An ABS air distributor in a glove's wrist box is a straight tube, 7.6 mm outside, open at both ends after moulding. Each end has to be shut for good. Measured from the end face, the bore is 4.6 mm and parallel for 2 mm, then narrows slightly toward the middle. The outermost side ports open into it 2.5 mm from each end face, and must stay clear. The line sees 1.2 bar at most and suction of 0.6 bar, many times a day, and a leak here can't be reached once the box is closed. The closure may stand out 2 mm and must not be wider than the tube. Two go into each of 20,000 gloves a year, 40,000 in all.

The force is slight: 0.12 x 16.6 mm² = 2 N. Tightness for life is what counts, so I weld the cap in rather than rely on a press fit or a seal. ABS on ABS welds well by ultrasound, and a round cap comes from a plain two-plate mould.

A 4.5 mm pilot with a 0.3 mm chamfer enters the 4.6 mm bore first and centres the cap. Behind it is a band 5.1 mm across and 1.2 mm long. Its interference melts as the horn drives it in, and makes a shear joint all round. That gives about 17 mm² of weld for 2 N, so strength is ample.

Tightness sets the band's diameter. A shear joint on so small a part needs 0.2 to 0.3 mm of interference a side to melt tight all round. The band has 0.5 mm on the diameter, so 0.25 mm a side. A band 4.85 mm across would have only 0.125 mm a side, 0.075 mm short of the least that is needed.

The flange is 1.2 mm thick and stops the cap at the right depth: the pilot ends 2.2 mm in, 0.3 mm short of the side ports. At 6.6 mm it stays 0.5 mm inside the tube's edge all round.

CAD program (FreeCAD, mm):

```python
"""Gallery cap. Welded into each end of the gallery by ultrasound: a pilot centres it, and the band behind is a shear joint, drawn as moulded"""

import FreeCAD as App
import Part
from FreeCAD import Vector

GALLERY_D = 7.6
GALLERY_BORE = 4.6
CAP_T, CAP_PILOT, CAP_SHEAR_L, CAP_SHEAR = 1.2, 1, 1.2, 0.5  # flange, pilot, and the length and interference (on the diameter) of the band that melts

band, pilot, end = (GALLERY_BORE + CAP_SHEAR) / 2, GALLERY_BORE / 2 - 0.05, CAP_SHEAR_L + CAP_PILOT
points = [
    Vector(-CAP_T, 0, 0),
    Vector(-CAP_T, GALLERY_D / 2 - 0.5, 0),
    Vector(0, GALLERY_D / 2 - 0.5, 0),
    Vector(0, band, 0),
    Vector(CAP_SHEAR_L, band, 0),
    Vector(CAP_SHEAR_L + 0.2, pilot, 0),
    Vector(end - 0.3, pilot, 0),
    Vector(end, pilot - 0.3, 0),
    Vector(end, 0, 0),
]
profile = Part.Face(Part.makePolygon(points + points[:1]))
cap = profile.revolve(Vector(0, 0, 0), Vector(1, 0, 0), 360)

result = cap
Part.show(result)
```
